Three hoe blades, 145 mm apart across the direction of travel and the middle one 161 mm ahead of the outer two, cut weeds just under the surface behind a slow field robot, and neighbouring cuts should overlap by at least 40 mm. Each blade is carried from above by a flat steel stem, 35 mm long in the direction of travel and 8 mm thick, whose middle is 9 mm to one side of the blade's centreline and which holds the blade 8° nose down. Stones can push a wing tip back with 730 N, roots must slide off and not hang, the soil is abrasive, and 240 are needed a year plus replacements.

Wear decides the material: 450 HB plate can still be laser-cut and, this thin, welded to the stem without preheating. At 4 mm it slips through the soil and stays stiff.

The blade is a swept arrow 200 mm wide, so neighbours overlap by 55 mm. Both leading edges run back at 35°, which lets roots slide outward. They are ground from above at 22° down to a 0.5 mm land, since a full point would chip on the first stone.

The middle is 58 mm long. Behind the 9 mm wide bevel that leaves just enough flat for the stem's 35 mm. The wings narrow toward the tips as the load does. At the root a stone gives 730 N × 78 mm = 57 N m on a section about 42 mm deep, or roughly 70 MPa once the bevel is ground. The rear corners beside the stem have 10 mm radii, so no crack starts there.

The model, in CadQuery:

```python
"""Share. A swept blade; both leading edges are bevelled from above."""

import math
import cadquery as cq

SHARE_T, SHARE_BEVEL, SHARE_LAND = 4, 22, 0.5
SHARE_PLAN = [(38, 0), (-32, 100), (-62, 100, 3), (-20, 22, 10)]  # nose first; 200 wide
Z = cq.Vector(0, 0, 1)


def mirrored_v(half):
    """The corners of an outline that is symmetric about its first axis."""
    return [*half, *[(u, -v, *rest) for u, v, *rest in reversed(half) if v]]


corners = mirrored_v(SHARE_PLAN)
share = cq.Workplane("XY").polyline([corner[:2] for corner in corners]).close().extrude(SHARE_T)
for u, v, radius in (corner for corner in corners if len(corner) > 2):
    share = share.edges(cq.selectors.NearestToPointSelector((u, v, SHARE_T / 2))).fillet(radius)

nose, tip = (cq.Vector(*corner[:2], 0) for corner in SHARE_PLAN[:2])
edge = tip - nose
inward = Z.cross(edge)
rise = SHARE_T  # above the land, so the wedge clears the top face
run = rise / math.tan(math.radians(SHARE_BEVEL))
bevel = (
    cq.Workplane(cq.Plane(origin=nose + Z * SHARE_LAND, xDir=inward, normal=edge))
    .polyline([(-run, -rise), (run, rise), (-run, rise)])
    .close()
    .extrude(2 * edge.Length, both=True)
)
share = share.cut(bevel).cut(bevel.mirror("XZ"))

result = share
```
